- Job: ties the two side frames of a field robot together. One part serves four places, three under the equipment deck and one at the upper rear.
- The side frames' inner faces are 400 mm apart, and the rail fits between them.
- Side rails are 20 mm high, and the rail must be flush with them above and below.
- Deck: 1.5 mm sheet on top, held by M5 screws at 90, 110 or 160 mm either side of the middle, depending on the place.
- Corners: angle brackets with 28 mm legs, on a side face, or flat plates below with M5 screws 45 and 70 mm from each end.
- Receiver's post: stands against the rear face of the rail at the deck's front, held by one M5 screw 62 mm left of the middle.
- Battery straps: two, each held through the deck by one M5 screw into the rail at the deck's rear, 25 and 105 mm left of the middle.
- Load: about 7 kg of equipment in 3 g bumps, taken as 210 N at mid-span.
- Wet, muddy surroundings.
- 40 a year.

Four places with different screw positions would mean several drilled versions. A slotted profile avoids that: M5 slot nuts slide to wherever the deck, brackets, corner plates, post or battery straps need them. So the rail is a plain 400 mm length of 20 x 20 aluminium profile with slot 5, sawn square at both ends, with no holes or threads. The saw cut sets the distance between the side frames, so length and squareness are all that must be checked.

The section has about 7,400 mm⁴. With 210 N in the middle of a 400 mm span the moment is 21 N m. That gives 28 MPa and a sag of about 0.5 mm, counted as if the ends were free to turn. Anodising keeps the wet soil off.

The part in build123d (millimetres):

```python
"""Cross rail: z runs along it from one end, and +x is up.

BARS also lists the robot's other bars; the sunk holes, cross holes, threads and seats are theirs.
"""

from collections import namedtuple
from build123d import *

BAR = 20
BAR_CORNER = 2
SLOT, SLOT_LIP, SLOT_WIDE, SLOT_WALL, SLOT_FLOOR, SLOT_DEEP = 5.2, 1.8, 11.8, 1, 4.6, 6.35
CORE = 4.2  # the core hole is the M5 tap's drill size
END_THREAD = 14
SINK, SINK_DEEP = 9, 6.5  # screw heads lie sunk on the profile's core
M5_HOLE = 5.5
INNER_Y = 200
SIDE_Y, OUTER_Y = INNER_Y + BAR / 2, INNER_Y + BAR
REAR_X, MID_X, LEG_X = -520, -305, 40
UPRIGHT_X = LEG_X + BAR
LOWER_Z, POST = 290, 125
UPPER_Z = LOWER_Z + POST + BAR
UPPER_TOP = UPPER_Z + BAR / 2
FOOT_Z, UPRIGHT_TOP = 100, 550
UPRIGHT_SCREWS_Z = (180, 380)
FRONT_POST_Y = 175
BRIDGE_Z = 510
FRONT_X, FRONT_RAIL = 130, 520
MAST_RAIL, MAST_RAIL_SCREW_Y = 270, 110
RIGHT, LEFT = -1, 1
HAND = {RIGHT: "right", LEFT: "left"}
DOWEL_AT = (25, 24.5)
LAPTOP = (280, 380, 27)
JAW_Y = LAPTOP[1] / 2 + 1
MAST_D = 25
ARM = 270
ARM_CLAMP = 70
ARM_SCREW = 20
SADDLE_DEEP = 5
ARM_Y = MAST_D / 2 - SADDLE_DEEP
RECEIVER_SCREWS_Z = (580, 640)
RECEIVER_POST = 380
PUCK_POST = 245
PUCK_POST_Y = -55
TILT_Z = 465
TILT_LOCK_R = 20
UP = Vector(0, 0, 1)
ACROSS = Vector(0, 1, 0)


def spot(at, z=UP, x=None):
    """A place with its z axis, and its x axis if that matters."""
    return Location(Plane(origin=at, z_dir=z, x_dir=x))


Bar = namedtuple("Bar", "length sunk tapped drilled saddles", defaults=((), (), (), ()))
RAIL_START, LOWER_UNDER = REAR_X - BAR / 2, LOWER_Z - BAR / 2
LEG = UPPER_Z - BAR / 2 - FOOT_Z
FRONT_POSTS = [(INNER_Y + side * FRONT_POST_Y, 0) for side in HAND]
RAIL_ENDS = [(OUTER_Y + side * SIDE_Y, 0) for side in HAND]


def upright(side):
    to_leg = [(z - FOOT_Z, 0) for z in UPRIGHT_SCREWS_Z]
    return Bar(UPRIGHT_TOP - FOOT_Z, [*to_leg, (BRIDGE_Z - FOOT_Z, 180), (LOWER_Z - FOOT_Z, 90 * side), (UPPER_Z - FOOT_Z, 90 * side)])


BARS = {
    "Upper rail": Bar(LEG_X + BAR / 2 - RAIL_START, [(x - RAIL_START, 0) for x in (REAR_X, MID_X, -LEG_X, LEG_X, DOWEL_AT[0])]),
    "Lower rail": Bar(-LEG_X - BAR / 2 - RAIL_START, [(x - RAIL_START, 0) for x in (REAR_X, MID_X)], [1]),
    "Post": Bar(POST, tapped=[0, 1]),
    "Rear leg": Bar(LEG, [(LOWER_Z - FOOT_Z, 0)], [0, 1]),
    "Front leg": Bar(LEG, tapped=[0, 1]),
    "Right upright": upright(RIGHT),
    "Left upright": upright(LEFT),
    "Cross rail": Bar(2 * INNER_Y),
    "Lower front rail": Bar(2 * INNER_Y, FRONT_POSTS, [0, 1]),
    "Upper front rail": Bar(2 * INNER_Y, [*FRONT_POSTS, (INNER_Y + PUCK_POST_Y, 180)], [0, 1]),
    "Riser": Bar(BRIDGE_Z - BAR / 2 - UPPER_TOP, tapped=[1]),
    "Top rail": Bar(2 * OUTER_Y, RAIL_ENDS),
    "Mast rail": Bar(MAST_RAIL, [(MAST_RAIL / 2 + side * MAST_RAIL_SCREW_Y, 0) for side in HAND]),
    "Stub": Bar(FRONT_X - UPRIGHT_X - BAR, tapped=[0, 1]),
    "Sensor rail": Bar(FRONT_RAIL, [*[(FRONT_RAIL / 2 + y, 0) for y in (-SIDE_Y, SIDE_Y, PUCK_POST_Y)], (FRONT_RAIL / 2, 270)]),
    "Hanger": Bar(POST, tapped=[0], drilled=[BRIDGE_Z - BAR / 2 - TILT_Z - up for up in (0, TILT_LOCK_R)]),
    "Stop rail": Bar(2 * JAW_Y, tapped=[0, 1]),
    "Receiver post": Bar(RECEIVER_POST, [*[(z - LOWER_UNDER, 180) for z in (LOWER_Z, BRIDGE_Z, BRIDGE_Z + BAR)], *[(z - LOWER_UNDER, 0) for z in RECEIVER_SCREWS_Z]]),
    "Puck post": Bar(PUCK_POST, [(BRIDGE_Z - UPPER_TOP, 180)], [0, 1]),
    "Sensor arm": Bar(ARM, saddles=[ARM_CLAMP / 2]),
    "Arm clamp": Bar(ARM_CLAMP, drilled=[ARM_CLAMP / 2 + way * ARM_SCREW for way in (-1, 1)], saddles=[ARM_CLAMP / 2]),
}


def bar_section():
    face = BAR / 2
    half = [(face - SLOT_DEEP, SLOT_FLOOR / 2), (face - SLOT_LIP - SLOT_WALL, SLOT_WIDE / 2), (face - SLOT_LIP, SLOT_WIDE / 2), (face - SLOT_LIP, SLOT / 2), (face, SLOT / 2)]
    with BuildSketch() as section:
        RectangleRounded(BAR, BAR, BAR_CORNER)
        with PolarLocations(0, 4):
            Polygon(*[(x, -y) for x, y in half], *half[::-1], align=None, mode=Mode.SUBTRACT)
        Circle(CORE / 2, mode=Mode.SUBTRACT)
    return section.sketch


def bar_face(along, turn):
    """The middle of a bar's face, with z pointing out of it."""
    return Rot(0, 0, turn) * Location((BAR / 2, 0, along), (0, 90, 0))


name = "Cross rail"

bar, section = BARS[name], bar_section()
with BuildPart() as piece:
    extrude(section, amount=bar.length)
    for along, turn in bar.sunk:
        with Locations(bar_face(along, turn)):
            CounterBoreHole(M5_HOLE / 2, SINK / 2, SINK_DEEP, BAR)
    for along in bar.drilled:
        with Locations(bar_face(along, 0)):
            Hole(M5_HOLE / 2, BAR)
    for along in bar.saddles:
        with Locations(spot((-BAR / 2 - ARM_Y, 0, along), ACROSS)):
            Cylinder(MAST_D / 2, BAR, mode=Mode.SUBTRACT)
    for end in bar.tapped:
        with Locations((0, 0, end * bar.length)):
            Cylinder(5 / 2, 2 * END_THREAD, mode=Mode.SUBTRACT)

result = piece.part
```
